Small brackets hold the base frame of a hall bench to the floor board above it. Take the inside corner, where the frame's inner face meets the board's underside, as the datum.

1. The frame's members are MDF, 18 mm thick, and reach 65 mm down from the corner. The board is MDF, 15 mm thick. They meet at 90 degrees.
2. When someone shoves the foot of the bench, each bracket takes 150 N, pulling the member straight away from it. The frame's own corners resist the tilting.
3. Fixings may not break through the board's upper face or the member's outer face.
4. Customers fit it with a hand screwdriver, from below.
5. Mop water may splash it.

Eight go in each bench: 160,000 a year.

Strip steel suits this quantity: a progressive die pierces, bends and shears one from 16 × 3 mm DC01, with no scrap at the sides. Zinc plating handles the splashes.

Both legs are 24 mm long with a 4 mm hole 17 mm from the corner, so the bracket fits either way round. The pull acts about 15.5 mm from the middle of the bend: 150 × 15.5 / 24 = 97 MPa, below the 140 MPa at which soft steel may start to yield.

The hole leaves 5 mm of metal to the leg's end and 6 mm to each side. It also keeps a pan head clear of the 3 mm inside radius and leaves room for the screwdriver. A 3.5 × 15 mm screw goes 12 mm into the wood, which leaves 3 mm in the floor board. The outside of the bend has a 6 mm radius.

The model, in CadQuery:

```python
"""Angle, drawn upside down: the origin is the corner where frame and board meet, x runs along the board's underside and z down the frame's inner face."""

import cadquery as cq

SMALL_CLEARANCE = 4
STRIP_W, STRIP_T, ANGLE_LEG, ANGLE_HOLE = 16, 3, 24, 17

angle = (
    cq.Workplane("XZ", origin=(0, STRIP_W / 2, 0))
    .polyline([(0, 0), (ANGLE_LEG, 0), (ANGLE_LEG, STRIP_T), (STRIP_T, STRIP_T), (STRIP_T, ANGLE_LEG), (0, ANGLE_LEG)])
    .close()
    .extrude(STRIP_W)
    .edges(cq.selectors.NearestToPointSelector((STRIP_T, 0, STRIP_T)))
    .fillet(STRIP_T)
    .edges(cq.selectors.NearestToPointSelector((0, 0, 0)))
    .fillet(2 * STRIP_T)
    .faces("<Z")
    .workplane(origin=(ANGLE_HOLE, 0, 0))
    .hole(SMALL_CLEARANCE)
    .faces("<X")
    .workplane(origin=(0, 0, ANGLE_HOLE))
    .hole(SMALL_CLEARANCE)
)

result = angle
```
